Two uprights carry the trays and screen arch of an indoor delivery robot, one on each side, and hide cables up to 4 mm thick. Heights run along the upright from floor level; widths are from its centre line. A steel side frame takes four M6 screws at ±30 mm, 183 and 223 mm up, and two 3 mm pins at ±32 mm, 203 mm up, beside a cable passage. Tray brackets have M5 screws at ±23 mm, 284.7, 528.2 and 774.7 mm up, and 4 mm below these, at ±32 mm, notches that hang on 3 mm pins. The arch's beam has M4 threads at ±23 mm, 954 and 974 mm up; the arch begins at 1,005 mm. A plastic cover over the outer side is held by 3.5 mm screws at ±23 mm, 369, 427, 464, 852 and 881 mm up, and on the centre line, 833 and 954 mm up. The inner face must stand 15 mm further out between 406 and 903 mm, for wider trays. Five 26 × 8 mm wire openings are wanted. Each tray weighs 13 kg loaded, and a side push brings 25 N at 1,170 mm. The need is 4,000 a year.

The stepped face, bosses and cable space rule out a plain extrusion, and 4,000 a year pays for one die. I therefore make the section symmetrical about its centre line: turned half round, the same casting serves the other side.

It is a channel, 96 mm wide and 19 mm deep, open outward so that cables are laid in before a cover closes it. The web is 3.5 mm, the walls 3.1 to 3.5 mm at the rim and thicker toward the web through their draft. Six cross ribs stiffen it.

The weakest section is at a 5 mm hole in each side wall, 263 mm up. The side push gives 25 N × 907 mm = 23 N m there; on a modulus of about 530 mm³ that is near 43 MPa.

Cored bosses are drilled and tapped for the M6 and M5 screws. Holes for 3 mm pins sit 4 mm below each bracket's screws, so a tray can hang before it is screwed. The casting is powder coated.

CAD program (CadQuery, mm):

```python
"""Upright. x runs outward from the robot's middle, y (v) across the width from the centre line, and z (w) up the upright from floor level.
In the robot it leans back by LEAN_ANGLE; TRAY_Z are plumb heights."""

import math
import cadquery as cq

WALL = 3
LEAN_ANGLE = 6.3
UP_HALF = 48
UP_IN, UP_OUT, UP_STEP = 196, 218, 15
UP_FOOT = 168
UP_TOP = 1005  # a seam parts the uprights from the arch, so that one die casts both
STEPS_IN, STEPS_OUT, STEP_R = (379, 406, 903, 932), (373, 400, 909, 938), 18
UP_WEB = 3.5
HOLE_V = 23
UP_SEAM, UP_SEAM_V, UP_SEAM_FROM = (1, 0.5), 39, 255  # a fine seam borders the inner face from 255 mm up: width and depth
FOOT_BOLTS = [(v, w) for v in (-30, 30) for w in (183, 223)]
CABLE_W, CABLE_HOLE = 203, 20
COVER_SCREWS = [(v, w) for v in (-HOLE_V, HOLE_V) for w in (369, 427, 464, 852, 881)] + [(0, 833), (0, 954)]
COVER_DATUM, COVER_SLOT = 464, (3.8, 6.2)  # one pair of screws places the cover; the others let it grow and shrink by 1.3
DOWEL_V = 32
PEG_DROP = 4
TOE_HOLE = (207, 263, 5)  # x, w, diameter: in both edges of the upright
BEAM_SCREWS = [(v, w) for v in (-HOLE_V, HOLE_V) for w in (954, 974)]
OVAL, OVAL_W = (26, 8), (464, 573, 641, 709, 818)
UP_RIBS = (270, 335, 500, 605, 675, 745)
BEAM_HALF = 28
TRAY_Z = (303, 545, 790)
CRADLE_T = 2
BRACKET_SCREW = 18
SPRING_PIN_D = 3
FAR = 400


def tan(degrees):
    return math.tan(math.radians(degrees))


def turn(before, corner, after):
    """The start, middle and end of the arc that rounds a corner (x, y, radius)."""
    p, radius = cq.Vector(*corner[:2]), corner[2] if len(corner) > 2 else 0
    if not radius:
        return [p]
    a, b = (cq.Vector(*before[:2]) - p).normalized(), (cq.Vector(*after[:2]) - p).normalized()
    half = math.acos(a.dot(b)) / 2
    return [p + a * (radius / math.tan(half)), p + (a + b).normalized() * (radius / math.sin(half) - radius), p + b * (radius / math.tan(half))]


def beside(path, by):
    """The path moved to its left, with its radii grown or shrunk to match."""
    out = []
    for k, p in enumerate(path):
        ways = [(cq.Vector(*b[:2]) - cq.Vector(*a[:2])).normalized() for a, b in zip(path[max(k - 1, 0):k + 1], path[max(k - 1, 0) + 1:k + 2])]
        a, b = ways[0], ways[-1]
        q = cq.Vector(*p[:2]) + cq.Vector(0, 0, 1).cross(a + b) * (by / (1 + a.dot(b)))
        radius = p[2] if len(p) > 2 else 0
        out.append((q.x, q.y, radius and radius - by * math.copysign(1, a.cross(b).z)))
    return out


def pin(at, way, d, length, draft=0):
    """A round boss or hole, d across at its start, which widens by its draft."""
    at, way = cq.Vector(*at), cq.Vector(*way)
    if draft:
        return cq.Solid.makeCone(d / 2, d / 2 + length * tan(draft), length, at, way)
    return cq.Solid.makeCylinder(d / 2, length, at, way)


def stepped(x, steps, low, high):
    """A side of the upright, seen from the front, from w = low up to high."""
    return [(x, low), *((x + UP_STEP * out, w, STEP_R) for out, w in zip((0, 1, 1, 0), steps)), (x, high)]


def inner_x(w):
    return UP_IN + UP_STEP * (STEPS_IN[1] < w < STEPS_IN[2])


def inner_line(by):
    return beside(stepped(UP_IN, STEPS_IN, 0, 1100), -by)


def outer_line(by):
    return beside(stepped(UP_OUT, STEPS_OUT, 0, 1100), by)


def along_v(corners, half=FAR):
    """A front view (x, w), drawn through from front to rear; its first corner is sharp."""
    view = cq.Workplane("XZ", origin=(0, half, 0)).moveTo(*corners[0][:2])
    for before, corner, after in zip(corners, corners[1:], corners[2:] + corners[:1]):
        start, *arc = turn(before, corner, after)
        view = view.lineTo(start.x, start.y)
        if arc:
            view = view.threePointArc(*[(p.x, p.y) for p in arc])
    return view.close().extrude(2 * half)


def upright_body(wall, web, draft, radius):
    """The upright (wall and web 0) or the channel in it, drafted toward its inner face."""
    rim = UP_OUT + UP_STEP

    def rounded(edge):
        """The border of the inner face and the four corners that rise from it."""
        c = edge.Center()
        return c.x < rim - 1 and (abs(c.y) > 1 or not UP_FOOT + 20 < c.z < UP_TOP - 20)

    return (
        cq.Workplane("ZY", origin=(rim, 0, (UP_TOP + UP_FOOT) / 2))
        .rect(UP_TOP - UP_FOOT - 2 * wall, 2 * (UP_HALF - wall))
        .extrude(rim - UP_IN + 2, taper=draft)
        .intersect(along_v([*inner_line(web), (FAR, 1100), (FAR, 0)]))
        .edges()
        .filter(rounded)
        .fillet(radius)
    )


def bracket_w(z):
    """How far up the upright the screws of the tray at height z are."""
    return (z - CRADLE_T - BRACKET_SCREW) / math.cos(math.radians(LEAN_ANGLE))


BRACKET_SCREWS = [(v, bracket_w(z)) for z in TRAY_Z for v in (-HOLE_V, HOLE_V)]
FOOT_DOWELS = [(v, CABLE_W) for v in (-DOWEL_V, DOWEL_V)]
TRAY_PEGS = [(v, bracket_w(z) - PEG_DROP) for z in TRAY_Z for v in (-DOWEL_V, DOWEL_V)]
UPRIGHT_HOLES = [(FOOT_BOLTS, 6, 9), (BRACKET_SCREWS, 5, 6), (BEAM_SCREWS, 4.5, 0), ([p for p in COVER_SCREWS if p[1] == COVER_DATUM], 3.9, 0),
                 (FOOT_DOWELS + TRAY_PEGS, SPRING_PIN_D, 0)]  # places, diameter, height of a tapped boss


def upright_rim():
    """All that lies outboard of the channel's rim."""
    return along_v([(UP_OUT - 5, 0), (UP_OUT - 5, 226), (UP_OUT - WALL, 232), *outer_line(WALL)[1:], (FAR, 1100), (FAR, 0)])


def beam_gap():
    """The arch beam passes through the channel's upper end."""
    x, half = UP_IN + UP_WEB, BEAM_HALF + 7
    return (
        cq.Workplane("XY", origin=(0, 0, UP_TOP - 10))
        .polyline([(x, -half), (x + 20, -half - 1), (x + 20, half + 1), (x, half)])
        .close()
        .extrude(60)
    )


def slot(size, more, v, w):
    """A slot through the web, wider by more at the inner face."""
    inner, outer = [
        cq.Sketch().rect(size[0] + m, size[1] + m).vertices().fillet((min(size) + m) / 2 - 0.1)
        for m in (more, 0)
    ]
    return (
        cq.Workplane("YZ", origin=(inner_x(w), v, w))
        .placeSketch(inner, outer.moved(cq.Location((0, 0, UP_WEB))))
        .loft(ruled=True)
    )


def upright_casting():
    """A ribbed channel, open to the outside, in which the cables climb."""
    upright = (
        upright_body(0, 0, 1, 2.5)
        .cut(upright_body(3, UP_WEB, 2.5, 1))
        .cut(beam_gap())
        .cut(upright_rim())
    )

    skin = inner_line(UP_SEAM[1])
    seam = along_v([(0, UP_SEAM_FROM), (skin[0][0], UP_SEAM_FROM), *skin[1:], (0, 1100)], UP_SEAM[0] / 2)
    for end in (-1, 1):
        upright = upright.cut(seam.translate((0, end * UP_SEAM_V, 0)))

    for w in UP_RIBS:
        for thickness, height, draft in ((3, 5, 4), (5, 1.2, 42)):  # ribs with a flared root
            upright = upright.union(
                cq.Workplane("YZ", origin=(inner_x(w) + UP_WEB, 0, w))
                .rect(2 * UP_HALF - 5, thickness)
                .extrude(height, taper=draft)
            )

    for places, d, boss in UPRIGHT_HOLES[:2]:  # cored bosses
        for v, w in places:
            x = inner_x(w) + UP_WEB
            upright = upright.union(pin((x, v, w), (1, 0, 0), 2 * d + 1, boss, -3))
            upright = upright.cut(pin((x + boss, v, w), (-1, 0, 0), 0.75 * d, boss + 1.5, -3))
    upright = upright.cut(pin((UP_IN + UP_WEB, 0, CABLE_W), (-1, 0, 0), CABLE_HOLE, UP_WEB, 4))

    for w in OVAL_W:
        upright = upright.cut(slot(OVAL, 0.6, 0, w))
    for v, w in COVER_SCREWS:
        if w != COVER_DATUM:
            upright = upright.cut(slot(COVER_SLOT, 0.3, v, w))
    return upright


upright = upright_casting()
for places, d, _ in UPRIGHT_HOLES:
    for v, w in places:
        upright = upright.cut(pin((inner_x(w) - 1, v, w), (1, 0, 0), d, 15))
x, w, d = TOE_HOLE
for end in (-1, 1):
    upright = upright.cut(pin((x, end * UP_HALF, w), (0, -end, 0), d, 6))

result = upright
```
